- A turning finger cocks a ball kicker by drawing this part back, then lets it go.
- It sits on the end of an 8 mm rod with an M4 thread in its end. Datum: the rod's axis. A rubber ring, 16 mm across, is glued to the face toward the rod.
- The finger's steel pin is 5 mm thick and moves on a 21 mm radius. It lies across the rod, and its end passes 9 mm beside the axis.
- At dead centre, fully drawn, the pin's middle is 11 mm above the axis and moving up. Release must come after this point, but within 30° of it.
- Pull at dead centre: 38 N, on one side only.
- The part flies with the shot, so its mass costs ball speed.
- One robot a year, one part in it.

Release is set by the diameter. With 35 mm, the rim beside the pin's end is √(17.5² − 9²) = 15 mm above the axis. The pin's lower side starts at 8.5 mm, so it must rise 6.5 mm to clear. On a 21 mm radius that is 18° past dead centre, inside the window. Being round, the disc works in any position on the rod.

The pin scrapes over the rim at every shot, so the disc is steel, parted off 11SMnPb30 bar and faced. It is 3 mm thick. The pull acts about 12 mm outside the screw's head; even if only a strip 8 mm wide carried it, the stress would be 38 × 12/12 = 38 MPa. The disc weighs about 22 g.

A 4.1 mm hole centres it closely on its M4 screw.

The model, in OpenSCAD:

```openscad
// Catch disc.

$fn = 96;

CATCH_D = 35;
CATCH_T = 3;
CATCH_HOLE = 4.1;

eps = 0.01;

difference() {
    cylinder(d = CATCH_D, h = CATCH_T);
    translate([0, 0, -eps])
        cylinder(d = CATCH_HOLE, h = CATCH_T + 2 * eps);
}
```
